The black panel on our robot's upper chest has an opening with no sensor behind it, and I want it closed so that it looks like a dark window. The opening is 160.4 mm wide and 28.4 high with 10.2 mm corners, centred 1,052 mm above the floor, and it goes straight through a panel 6 mm thick. The panel curves round the chest, which is about 300 mm wide there, and leans back: its front lies 178 mm ahead of the robot's middle at a height of 980 and 147 mm at 1,060. Nothing loads the window except a cleaning cloth. 50 a year, indoors.

With no sensor behind it, this piece only has to look right: dark, glossy and in line with a curved panel. I print it in smoke-tinted resin and polish it, since the panel curves across and leans back, and a flat strip 160 mm long would stand off at its ends or its middle. The shell is 2 mm thick. Its face lies 0.6 mm below the panel's, so the panel's edge takes the knocks and a slight misfit doesn't show as a step outward. The outline is 160 by 28 mm with 10 mm corners, which leaves 0.2 mm round it for adhesive.

The part in build123d (millimetres):

```python
"""Sensor window."""

import functools
import math
from build123d import *

KEEP = Mode.INTERSECT
SEAM = 0.3
DRAFT, DEEP_DRAFT = 0.035, 0.052  # 2 degrees at the parting of formed covers, 3 on the deep ones
BASE = ((15, 205, 276, 362, 2.7, 3.7), (70, 212, 284, 375, 2.7, 3.7), (140, 213, 271, 375, 2.7, 3.7),
        (210, 207, 242, 357, 2.6, 3.6), (270, 196, 210, 321, 2.4, 3.2), (320, 179, 180, 272, 2.2, 2.8))
TORSO = ((340, 187, 177, 175, 2.1, 2.1), (420, 177, 163, 172, 2.1, 2.1), (520, 171, 160, 170, 2.1, 2.1),
         (620, 175, 184, 169, 2.1, 2.2), (740, 183, 221, 163, 2.1, 2.3), (860, 181, 216, 148, 2.3, 2.4),
         (980, 167, 178, 131, 2.8, 2.6), (1060, 149, 147, 114, 3.2, 2.8), (1110, 130, 131, 98, 3.4, 3))
HEAD_HALF = ((55, 83, 102, 96, 2.2, 2.2), (105, 71, 88, 82, 2.2, 2.2), (131, 60, 73, 69, 2.2, 2.2), (154, 43, 48, 46, 2.1, 2.1))
HEAD = (*((-r[0], *r[1:]) for r in HEAD_HALF[::-1]), (0, 87, 107, 101, 2.2, 2.2), *HEAD_HALF)  # rows run from ear to ear
WINDOW = (160, 28)
WINDOW_Z = 1052


def outline(corners):
    """A face through corners (x, y) or (x, y, radius)."""
    runs = []
    for before, corner, after in zip(corners[-1:] + corners[:-1], corners, corners[1:] + corners[:1]):
        p = Vector(*corner[:2])
        a, b = (Vector(*before[:2]) - p).normalized(), (Vector(*after[:2]) - p).normalized()
        half, r = math.radians(a.get_angle(b)) / 2, corner[2] if len(corner) > 2 else 0
        runs.append((p + a * (r / math.tan(half)), p + (a + b).normalized() * (r / math.sin(half) - r), p + b * (r / math.tan(half))) if r else (p,))
    edges = []
    for run, following in zip(runs, runs[1:] + runs[:1]):
        edges += [Edge.make_three_point_arc(*run)] if len(run) > 1 else []
        edges += [Edge.make_line(run[-1], following[0])] if (run[-1] - following[0]).length > 1e-6 else []
    return facing_up(Face(Wire(edges)))


def facing_up(face):
    return face if face.normal_at().Z > 0 else -face


def oblong(w, h, r=0, x=0, y=0):
    return outline([(x + u * w / 2, y + v * h / 2, r) for u, v in ((1, -1), (1, 1), (-1, 1), (-1, -1))])


def prism(face, low, high, plane=Plane.XY):
    return Solid.extrude(plane.offset(low) * face, plane.z_dir * (high - low))


def pad(face, low, high, plane=Plane.XY, mode=Mode.ADD):
    add(prism(face, low, high, plane), mode=mode)


@functools.cache
def curvatures(rows):
    zs, out = [r[0] for r in rows], []
    for column in zip(*(r[1:] for r in rows)):
        m, u = [0.0] * len(zs), [0.0] * len(zs)
        for i in range(1, len(zs) - 1):
            share = (zs[i] - zs[i - 1]) / (zs[i + 1] - zs[i - 1])
            pivot = share * m[i - 1] + 2
            kink = (column[i + 1] - column[i]) / (zs[i + 1] - zs[i]) - (column[i] - column[i - 1]) / (zs[i] - zs[i - 1])
            m[i], u[i] = (share - 1) / pivot, (6 * kink / (zs[i + 1] - zs[i - 1]) - share * u[i - 1]) / pivot
        for i in range(len(zs) - 2, -1, -1):
            m[i] = m[i] * m[i + 1] + u[i]
        out.append(m)
    return out


def row_at(rows, z):
    """The sizes between the rows, on a cubic spline."""
    k = max(0, min(len(rows) - 2, sum(r[0] <= z for r in rows) - 1))
    h = rows[k + 1][0] - rows[k][0]
    t = (z - rows[k][0]) / h
    return [(1 - t) * p + t * q + (((1 - t) ** 3 - 1 + t) * m[k] + (t ** 3 - t) * m[k + 1]) * h * h / 6 for p, q, m in zip(rows[k][1:], rows[k + 1][1:], curvatures(rows))]


def round_about(half, depth, fullness, turn):
    s, c = math.sin(math.radians(turn)), math.cos(math.radians(turn))
    r = (abs(s) ** fullness + abs(c) ** fullness) ** (-1 / fullness)
    return half * r * s, -depth * r * c


def spot(rows, z, turn):
    half, front, back, full_front, full_back = row_at(rows, z)
    x, y = round_about(half, *((front, full_front) if math.cos(math.radians(turn)) > 0 else (back, full_back)), turn)
    return Vector(x * (1 - (DEEP_DRAFT if rows is BASE and y > 0 else DRAFT) * abs(y) / half), y, z)


def normal(rows, z, turn):
    return (spot(rows, z, turn + 0.1) - spot(rows, z, turn - 0.1)).cross(spot(rows, z + 0.1, turn) - spot(rows, z - 0.1, turn)).normalized()


def skin(rows, z, turn, inset=0):
    """The point at that height and angle, so deep under the skin."""
    n = normal(rows, z, turn)
    return spot(rows, z, turn) - Vector(n.X, n.Y) * (inset / (n.X ** 2 + n.Y ** 2))


def steps(low, high, most, least=3):
    count = max(least, math.ceil(abs(high - low) / most))
    return [low + (high - low) * k / count for k in range(count + 1)]


def curve(points):
    return Edge.make_spline(points, parameters=list(range(len(points))))


FRONT_HALF, REAR_HALF = (-90, 90), (90, 270)


def rim(rows, z, turns, inset):
    points = [skin(rows, z, turn, inset) for turn in steps(*turns, 7.5, 4)]
    if turns in (FRONT_HALF, REAR_HALF):
        for k in (0, -1):
            points[k] = Vector(points[k].X, SEAM * (1 if turns == REAR_HALF else -1), z)
    return points


@functools.cache
def layer(rows, low, high, turns, outer, inner=None):
    """What lies between two depths under the skin, from one angle to another; without an inner depth, all of it."""
    sections = []
    for z in steps(low, high, 15 if rows == HEAD else 28):
        a = rim(rows, z, turns, outer)
        if inner is None:
            sections.append(Wire([curve(a), Edge.make_line(a[-1], a[0])]))
        else:
            b = rim(rows, z, turns, inner)[::-1]
            sections.append(Wire([curve(a), Edge.make_line(a[-1], b[0]), curve(b), Edge.make_line(b[-1], a[0])]))
    return Solid.make_loft(sections)


def window(grow):
    return oblong(WINDOW[0] + 2 * grow, WINDOW[1] + 2 * grow, 10 + grow, 0, WINDOW_Z)


with BuildPart() as part:
    add(layer(TORSO, WINDOW_Z - 18, WINDOW_Z + 18, (-50, 50), 0.6, 2.6))
    pad(window(0), 0, 300, Plane.XZ, KEEP)

result = part.part
```
